- Lets a frame with a 600 kg pane turn on a fixed spindle.
- Datum: the spindle's shoulder, positive toward the glass.
- Two taper roller bearings, 40 x 80 x 19.75 mm, at 0 to 19.75 and 50.25 to 70, large ends outward. A nut sets them; the spindle ends at 84.
- Behind them, a shaft seal 50 x 80 x 8 mm from -10 to -2. In front, a push-in cover 80 mm in diameter and 10 mm deep, with a 2 mm disc at its outer end.
- The frame's 12 mm steel plate, from -10 to 2, is fixed round it. The fixed flange's face is at -12.
- Glass may come as near as 105 mm.
- Load: 5.9 kN at the glass, across the spindle. Rain and dust.
- Yearly number: 200.

With their large ends outward, the bearings carry as if they stood at about 3.5 and 66.5, which is 63 mm apart. The glass overhangs them, so the front one carries about 5.9 x 101.5 / 63 = 9.5 kN. A stiff, round seat matters more than strength. The outside is 100 mm, which leaves a 10 mm wall round the bearings.

The bore is 79.94 mm, a press fit for the bearings' outer rings. Between them a land 30.5 mm long stands in by 5 mm, and each ring seats against one side of it. Seal and cover use the same bore, so there is only one diameter to hold.

It runs from -10, flush with the frame's plate and 2 mm off the fixed flange, to 88. There the cover's disc clears the spindle's end by 2 mm, and the glass stays 17 mm away.

S355 tube is sawn and turned, welded into the plate, and only then bored. The weld lies right over the seal and the rear bearing, and would pull a finished bore out of round.

The model, in FreeCAD:

```python
"""Rotation hub."""

import FreeCAD as App
import Part
from FreeCAD import Vector

BEARING_T = 19.75
BEARING_SPAN = 70
HUB_D = 100
HUB_BACK = 10
CUP_SEAT_D = 79.94
SPIN_HUB_END = BEARING_SPAN + 18


def turn(*profile):
    """Revolves a profile of (radius, z) about z."""
    points = [Vector(x, 0, z) for x, z in profile]
    face = Part.Face(Part.makePolygon(points + points[:1]))
    return face.revolve(Vector(0, 0, 0), Vector(0, 0, 1), 360)


def bearing_bore(span, end):
    """The bore for two taper roller bearings and a seal, from its far end back; z = 0 is the shaft's shoulder."""
    r = CUP_SEAT_D / 2
    return ((r + 1, end), (r, end - 1), (r, span - BEARING_T), (r - 5, span - BEARING_T), (r - 5, BEARING_T), (r, BEARING_T), (r, 1 - HUB_BACK), (r + 1, -HUB_BACK))


span = BEARING_SPAN
end = SPIN_HUB_END

r = HUB_D / 2
result = turn((r - 1, -HUB_BACK), (r, 1 - HUB_BACK), (r, end - 1), (r - 1, end), *bearing_bore(span, end))
Part.show(result)
```
